- The magnet of a spring-applied brake: it holds coil and springs, and pulls the armature off the disc.
- Seat: the floor of a recess 80 mm across, which is the datum. Three M3 screws come through it on a 70 circle at 105°, 225° and 345°; a 3.2 mm hole in it at radius 35.5, 0°, takes a 3 mm dowel, which is pressed into this piece and stands out 3 mm.
- Armature: 79.5 × 38, its near face at 11.2 when the brake is closed; it must travel 0.2.
- Coil: potted ring 62.8 × 46.2 × 7.6, two 1.2 mm leads leaving at 210°.
- Six springs, 5 mm across, 35 N each at 8.7 long, about 220 N together when open.
- Three spacers at radius 35, at 45°, 165° and 285°, with spigots 4.5 across and 1.3 long, each held by an M3 screw through it.
- The disc's hub, 36.5 across, turns in the middle down to height 10.
- 1,200 pieces a year, dry.

This piece is a magnetic circuit first, so it is soft S235 steel, turned, drilled, milled for the leads' slot and ground on its pole face. It is 11 mm high, which leaves the armature its 0.2 mm.

The coil groove is 63 × 46 mm and 8 deep. It leaves an inner pole of 528 mm² and an outer one of about 1,700 mm². Pulling 220 N through both takes 0.47 mWb. The 3 mm floor under the groove offers 433 mm² at its inner edge, so it runs at 1.1 T, well short of saturation.

The outer pole has room for everything else:

- six spring pockets, 5.3 mm across and 8.5 deep, on a 71 mm circle;
- six M3 holes on a 70 mm circle, three for each neighbour, and the dowel's hole;
- recesses 4.6 mm across and 1.7 deep, so the spacers seat on their shoulders;
- a slot 4 wide and 2.5 deep for the leads.

The 38 mm bore clears the disc's hub by 0.75 mm.

CAD program (build123d, mm):

```python
"""Brake body."""

import math
from build123d import *

FRAME_D = 142
WIDE_PLAY = 0.07
DOWEL_D = 3
DOWEL_SEAT_D = DOWEL_D - 0.02
BRAKE_D = 80
BRAKE_BORE = 38
BRAKE_H = 11
COIL_ID = 46
COIL_OD = 63
COIL_DEPTH = 8
BRAKE_PCD, PLATE_ANGLE, BODY_ANGLE, BRAKE_DOWEL = 70, 45, 105, (35.5, 0)
SPRING_PCD, SPRING_N, SPRING_ANGLE, POCKET_D, POCKET_DEPTH = 71, 6, 75, 5.3, 8.5
SPIGOT_D = 4.6
SPIGOT_DEPTH = 1.7
LEAD_SLOT_W, LEAD_SLOT_T = 4, 2.5
CHANNEL_ANGLE = -45


def polar(radius, angle):
    return radius * math.cos(math.radians(angle)), radius * math.sin(math.radians(angle))


def circle_of(pcd, count, start=0):
    return [polar(pcd / 2, start + 360 * k / count) for k in range(count)]


PLATE_SCREWS, BODY_SCREWS, SPRINGS = circle_of(BRAKE_PCD, 3, PLATE_ANGLE), circle_of(BRAKE_PCD, 3, BODY_ANGLE), circle_of(SPRING_PCD, SPRING_N, SPRING_ANGLE)
BRAKE_LEAD_ANGLE = CHANNEL_ANGLE - 105
COIL_SLOT = (COIL_OD / 2 - 3, BRAKE_D / 2 + 1)


def section(origin, *corners):
    """Half section of a round piece as (radius, height above origin), from (diameter, height, chamfer) anticlockwise."""
    points, out = [Vector(c[0] / 2, c[1] - origin) for c in corners], []
    for k, corner in enumerate(corners):
        here = points[k]
        if len(corner) > 2:
            out += [here + (points[j] - here).normalized() * corner[2] for j in (k - 1, (k + 1) % len(points))]
        else:
            out.append(here)
    return [(round(p.X, 4), round(p.Y, 4)) for p in out]


def profile(points):
    with BuildSketch(Plane.XZ) as sketch:
        Polygon(*points, align=None)
    return sketch.sketch


def annulus(outer, inner, z=0):
    with BuildSketch(Plane.XY.offset(z)) as sketch:
        Circle(outer / 2)
        Circle(inner / 2, mode=Mode.SUBTRACT)
    return sketch.sketch


def radial_slot(r0, r1, width, z, *angles):
    with BuildSketch(Plane.XY.offset(z)) as sketch:
        for angle in angles:
            with Locations(polar((r0 + r1) / 2, angle)):
                SlotCenterToCenter(r1 - r0, width, rotation=angle)
    return sketch.sketch


def holes(places, z, d, depth=None, up=False):
    """Holes into the face at z, downward unless up; right through without a depth."""
    with Locations(*[Location((x, y, z), (180 * up, 0, 0)) for x, y in places]):
        Cylinder(d / 2, depth or FRAME_D, align=(Align.CENTER, Align.CENTER, Align.MAX), mode=Mode.SUBTRACT)


BRAKE_BODY = section(0, (BRAKE_BORE, 0, 0.3), (BRAKE_D - WIDE_PLAY, 0, 0.5), (BRAKE_D - WIDE_PLAY, BRAKE_H, 0.3), (BRAKE_BORE, BRAKE_H, 0.3))

with BuildPart() as body:
    revolve(profile(BRAKE_BODY), Axis.Z)
    extrude(annulus(COIL_OD, COIL_ID, BRAKE_H), -COIL_DEPTH, mode=Mode.SUBTRACT)
    holes(SPRINGS, BRAKE_H, POCKET_D, POCKET_DEPTH)
    holes(PLATE_SCREWS + BODY_SCREWS, BRAKE_H, 3)
    holes(PLATE_SCREWS, BRAKE_H, SPIGOT_D, SPIGOT_DEPTH)
    holes([polar(*BRAKE_DOWEL)], BRAKE_H, DOWEL_SEAT_D)
    extrude(radial_slot(*COIL_SLOT, LEAD_SLOT_W, BRAKE_H, BRAKE_LEAD_ANGLE), -LEAD_SLOT_T, mode=Mode.SUBTRACT)

result = body.part
```
